A heavy robot stands on a 40 mm steel carriage plate that is far too big to make flat all over. Design the raised seat that goes between them on each of its four sides.

From the robot's centre, each side has two M24 bolts 425 mm out and 100 mm either way, which screw into the plate. On two of the sides a 20 mm locating pin comes up from the plate, 425 mm out on the centre line. Oil tubes lie on the plate with their tops 11 mm up: some pass under the robot 189 mm to one side of the centre line, others run 468 mm out. The plate has an opening of 260 mm radius in the middle, and flat lands 2 mm deep can be milled into it for the seats.

Tipping puts up to 38 kN on one seat. All four tops must be level with each other. 240 a year.

What matters is equal height, so the four of a carriage are ground together to one thickness, 19 mm. Set in lands 2 mm deep, they lift the robot 17 mm above the plate, and the oil tubes pass beneath it.

Each is a 300 × 100 mm rectangle of S235, laser-cut with 10 mm corners. It reaches from 362 to 462 mm out and 150 mm either way, inside the tubes. Under 38 kN the pressure is about 1.4 MPa, so mild steel is ample.

Two 26 mm holes pass the M24 bolts. A 22 mm hole clears the pin, which locates in the plate and not here. All four have that hole, so one part fits every side. Two M8 screws hold the pad before the robot arrives; their heads are sunk 0.5 mm below the ground face.

The model, in CadQuery:

```python
"""Robot pad. The origin is the middle of its underside, 412 mm out from the robot's centre; X points outwards, Z up."""

import cadquery as cq

SIDES = (1, -1)  # either way along the pad
MOUNT_L, MOUNT_W, MOUNT_T, MOUNT_R, MOUNT_AT = 300, 100, 19, 10, 412  # four pads carry the robot; they are ground as a set
MOUNT_SCREW = (-25, 50)
MOUNT_SINK = 0.5
ROBOT_BOLT = (425, 100)  # eight M24, a round pin and a diamond pin, the robot maker's pattern
ROBOT_PIN_D = 20
CLEAR = {4: 4.5, 5: 5.5, 6: 6.6, 8: 9, 10: 11, 12: 13.5, 16: 17.5, 20: 22, 24: 26}
COUNTERSINK = 2.24  # head diameters of ISO 10642, in thread diameters
MOUNT_SCREWS = [(MOUNT_SCREW[0], side * MOUNT_SCREW[1]) for side in SIDES]
MOUNT_BOLTS = [(ROBOT_BOLT[0] - MOUNT_AT, side * ROBOT_BOLT[1]) for side in SIDES]
MOUNT_PIN = (ROBOT_BOLT[0] - MOUNT_AT, 0)

pad = (
    cq.Workplane("XY")
    .box(MOUNT_W, MOUNT_L, MOUNT_T, centered=(True, True, False))
    .edges("|Z")
    .fillet(MOUNT_R)
    .faces(">Z")
    .workplane(origin=(0, 0, MOUNT_T))
    .pushPoints(MOUNT_BOLTS)
    .hole(CLEAR[24])
    .pushPoints([MOUNT_PIN])
    .hole(CLEAR[ROBOT_PIN_D])
    .pushPoints(MOUNT_SCREWS)
    .cskHole(CLEAR[8], COUNTERSINK * 8 + 2 * MOUNT_SINK, 90)
)

result = pad
```
